Box for a 3D camera at the end of a robot arm, 40 a year. Camera and projector must keep their alignment. Datum: centre of the arm's flange face, z away from the arm, x forward, mm.

- Flange: 63 register, four M6 on a 50 circle at 45 degrees, 6 mm pin at x 25. Threads 11 deep, M6 x 16 screws.
- Camera and projector share a 5 mm plate whose underside lies at z 6.5, with M4 screws at (±28.5, ±70.5). They look along +x at y ±45, z 34.5. Lenses end at x 43, cases reach z 54.5.
- Each looks through a 56 x 42 x 2 pane, with 48 x 34 clear.
- Front connectors: M12 at y 0, z 15.5, clamped by a nut; M5 x 0.5 at y -60, z 10.
- A flat lid closes the top.
- The whole head may weigh 2 kg.

Alignment decides the build: one block of 6061-T6, milled out from above, has no joint between the flange and the optics' seat. At 40 a year that beats a casting that would need machining on every face anyway.

The floor is 9 mm thick, with a 63.03 mm recess, 2.5 deep, that centres on the flange. The 6.5 mm left lets an M6 x 16 reach 9.5 mm into its thread. The optics' plate screws straight into the floor.

Walls are 4 mm, to keep weight down. Inside corners have a 10.5 mm radius, which suits a stout cutter and leaves metal for the lid's M3 threads; with a 4 mm radius those holes would break into the room.

The panes are bonded from inside with 4 mm of overlap all round. Outside, each opening is framed by a recess 0.8 mm deep. Outer size is 104 x 180 x 62 mm without the lid.

CAD program (build123d, mm):

```python
"""Head body. Heights count from its underside, so the arm's flange face, the brief's datum, lies at z 2.5 here."""

import math
from collections import namedtuple
from types import SimpleNamespace as Sizes
from build123d import *

SINK_ROOM = 1.2  # a countersink runs on so far above its face
FIT = 0.03
TOOL_REGISTER = 63
TOOL_PCD = 50
HEAD_D, HEAD_W, HEAD_H, HEAD_WALL, HEAD_FLOOR, HEAD_LID, HEAD_EDGE, HEAD_CORNER, HEAD_PILOT = 104, 180, 65, 4, 9, 3, 2, 10.5, 2.5
WINDOW_W, WINDOW_H, WINDOW_R, WINDOW_Y, WINDOW_Z, HEAD_PLUG_Z = 48, 34, 3.5, 45, 37, 18
HEAD_CONNECTOR = Sizes(thread=12, deep=8, d=15, reach=24, rise=45)
WINDOW_FRAME = 3.5
WINDOW_SUNK = 0.8
TRIGGER_AT = (-60, 12.5)
BENCH = (72, 156)
PITCH = {2: 0.4, 3: 0.5, 4: 0.7, 5: 0.8, 6: 1, 8: 1.25, 10: 1.5, 12: 1.75, 14: 2, 16: 1.5, 20: 1.5}
CLEAR = {2: 2.4, 3: 3.4, 4: 4.5, 5: 5.5, 6: 6.6, 8: 9}
Drilled = namedtuple("Drilled", "at along d depth kind sink fine", defaults=("through", 0, 0))  # kind: through, blind, flat, ream, ream through, tap, tap through
RISE, FALL = (0, 0, 1), (0, 0, -1)


def polar(r, angle, z=0):
    return (r * math.cos(math.radians(angle)), r * math.sin(math.radians(angle)), z)


def spaced(count):
    return [(k + 0.5) * 360 / count for k in range(count)]


def corners(x, y):
    return [(x, y), (-x, y), (-x, -y), (x, -y)]


def rod(d, low, high, plane=Plane.XY):
    return Solid.make_cylinder(d / 2, high - low, plane.offset(low))


def cut(*solids):
    add(list(solids), mode=Mode.SUBTRACT)


def pitch_of(hole):
    return hole.fine or PITCH.get(hole.d, 0)


def drill(holes):
    """Cuts a list of holes. A blind thread stands over two pitches of its core hole."""
    shafts, ends = [], []
    for hole in holes:
        plane = Plane(hole.at, z_dir=hole.along)
        shafts.append(rod(hole.d, 0, hole.depth, plane))
        if hole.kind == "tap":
            ends.append(rod(hole.d - pitch_of(hole), hole.depth, hole.depth + 2 * pitch_of(hole), plane))
        if hole.sink:
            ends.append(Solid.make_cone(hole.sink / 2 + SINK_ROOM, hole.d / 2, (hole.sink - hole.d) / 2 + SINK_ROOM, plane.offset(-SINK_ROOM)))
    cut(*shafts)
    if ends:
        cut(*ends)


TOOL_BOLTS = [polar(TOOL_PCD / 2, a)[:2] for a in spaced(4)]
HEAD_TOP = HEAD_H - HEAD_LID
LID_SCREWS = corners(HEAD_D / 2 - 4.3, HEAD_W / 2 - 4.3)
BENCH_SCREWS = corners(BENCH[0] / 2 - 7.5, BENCH[1] / 2 - 7.5)


def head_holes():
    return {"top": [Drilled((x, y, HEAD_TOP), FALL, 3, 7, "tap") for x, y in LID_SCREWS],
            "bottom": [Drilled((x, y, 0), RISE, 4, HEAD_FLOOR, "tap through") for x, y in BENCH_SCREWS]
            + [Drilled((x, y, HEAD_PILOT), RISE, CLEAR[6], HEAD_FLOOR - HEAD_PILOT) for x, y in TOOL_BOLTS] + [Drilled((TOOL_PCD / 2, 0, HEAD_PILOT), RISE, 6.05, HEAD_FLOOR - HEAD_PILOT, "ream through")],
            "front": [Drilled((HEAD_D / 2, 0, HEAD_PLUG_Z), (-1, 0, 0), HEAD_CONNECTOR.thread + 0.2, HEAD_WALL),
                      Drilled((HEAD_D / 2, *TRIGGER_AT), (-1, 0, 0), 5, HEAD_WALL, "tap through", fine=0.5)]}


with BuildPart() as body:
    with BuildSketch():
        RectangleRounded(HEAD_D, HEAD_W, HEAD_EDGE)
    extrude(amount=HEAD_TOP)
    with BuildSketch(Plane.XY.offset(HEAD_FLOOR)):
        RectangleRounded(HEAD_D - 2 * HEAD_WALL, HEAD_W - 2 * HEAD_WALL, HEAD_CORNER)
    extrude(amount=HEAD_H, mode=Mode.SUBTRACT)
    for margin, deep in ((WINDOW_FRAME, WINDOW_SUNK), (0, HEAD_WALL)):
        with BuildSketch(Plane.YZ.offset(HEAD_D / 2)):
            with Locations((WINDOW_Y, WINDOW_Z), (-WINDOW_Y, WINDOW_Z)):
                RectangleRounded(WINDOW_W + 2 * margin, WINDOW_H + 2 * margin, WINDOW_R + margin)
        extrude(amount=-deep, mode=Mode.SUBTRACT)
    cut(rod(TOOL_REGISTER + FIT, 0, HEAD_PILOT))
    drill(sum(head_holes().values(), []))

result = body.part
```
